- Slow wheel of a servo gear train, driven by a hardened steel pinion: 13 teeth, module 0.3, 20 degrees, shift +0.45, 9.3 mm centres, reduction 49:13.
- It is fixed to a steel pinion on its own axis, which enters from below and whose toothed end is 6.04 mm over the tips and 2.4 mm long.
- Datum: lower face. Another wheel turns 0.4 mm below it; a bush face lies 2.5 mm above the datum.
- A 6.6 mm shaft stands 11.0 mm from the axis and must be cleared.
- At stall: 79 N at the teeth, 0.58 N m through the bore. Stalls are frequent.
- Greased; 30,000 a year.

At stall the nominal tooth load is 79 / (2.4 x 0.3) = 110 MPa, and root shape and notch bring the estimate to 390. Brass yields at 310, so this wheel is 42CrMo4. Its flanks meet a hardened pinion under high pressure, so it is hardened as well, to 50 HRC.

It stays a plain disc, 2.4 mm thick, the length of the pinion's seat. The 49 teeth have a shift of -0.45, which puts the tips at 15.03 mm across. The shaft beside it limits the radius to 7.7 mm, so 0.18 mm of air remains.

Hardening moves the bore, so it is ground to 6.0 mm afterwards. The pinion is 0.04 mm larger over its tips. In hardened steel these cannot bite as in a soft wheel, so the joint is a plain press and depends on that ground size. A 0.15 mm countersink starts the pinion straight.

The model, in FreeCAD:

```python
"""Third wheel, drawn upside down: z = 0 is its upper face, and the countersink is in its lower face, the datum, where the pinion enters."""

import FreeCAD as App
import Part
from FreeCAD import Vector
from math import acos, cos, pi, radians, sin, tan


class Gear:
    def __init__(self, module, teeth, shift, backlash=0.02, pressure_angle=20):
        self.module = module
        self.teeth = teeth
        self.shift = shift
        self.backlash = backlash
        self.pressure_angle = pressure_angle

    @property
    def pitch_r(self):
        return self.module * self.teeth / 2

    @property
    def tip_r(self):
        return self.pitch_r + self.module * (1 + self.shift)

    @property
    def root_r(self):
        return self.tip_r - 2.25 * self.module


WHEEL_3 = Gear(0.3, 49, -0.45, 0.04)
FACE_3 = 2.4
BORE_3 = 6
BORE_LEAD_IN = 0.15
ORIGIN = Vector(0, 0, 0)
UP = Vector(0, 0, 1)


def spline(points):
    curve = Part.BSplineCurve()
    curve.interpolate(points)
    return curve.toShape()


def tooth_gaps(gear):
    """The gaps between involute teeth; a tooth points along +x."""
    angle = radians(gear.pressure_angle)
    base_r, outer_r = gear.pitch_r * cos(angle), gear.tip_r + 0.1 * gear.module
    thickness = gear.module * (pi / 2 + 2 * gear.shift * tan(angle)) - gear.backlash

    def flank_point(r):
        roll = acos(min(base_r / r, 1))
        half_gap = pi / gear.teeth - thickness / (2 * gear.pitch_r) - (tan(angle) - angle) + (tan(roll) - roll)
        return Vector(r * cos(half_gap), r * sin(half_gap), 0)

    start_r = gear.root_r + 0.25 * gear.module
    flank = [flank_point(start_r + (outer_r - start_r) * k / 5) for k in range(6)]
    other = [Vector(p.x, -p.y, 0) for p in flank]
    root = Part.Arc(flank[0], Vector(gear.root_r, 0, 0), other[0]).toShape()
    outside = Part.makePolygon([other[-1], Vector(outer_r + gear.module, 0, 0), flank[-1]])
    gap = Part.Face(Part.Wire([root, spline(other)] + outside.Edges + [spline(flank)]))
    return [gap.rotated(ORIGIN, UP, (k + 0.5) * 360 / gear.teeth) for k in range(gear.teeth)]


wheel = WHEEL_3
face = FACE_3
bore = BORE_3

body = Part.makeCylinder(wheel.tip_r, face)
# The cylinder's seam goes in a gap, so that no tooth tip is split
body.rotate(ORIGIN, UP, 180 / wheel.teeth)
body = body.cut(Part.makeCylinder(bore / 2, face))
body = body.cut(Part.makeCone(bore / 2, bore / 2 + BORE_LEAD_IN, BORE_LEAD_IN, Vector(0, 0, face - BORE_LEAD_IN)))
body = body.cut([gap.extrude(UP * face) for gap in tooth_gaps(wheel)])

result = body
Part.show(result)
```
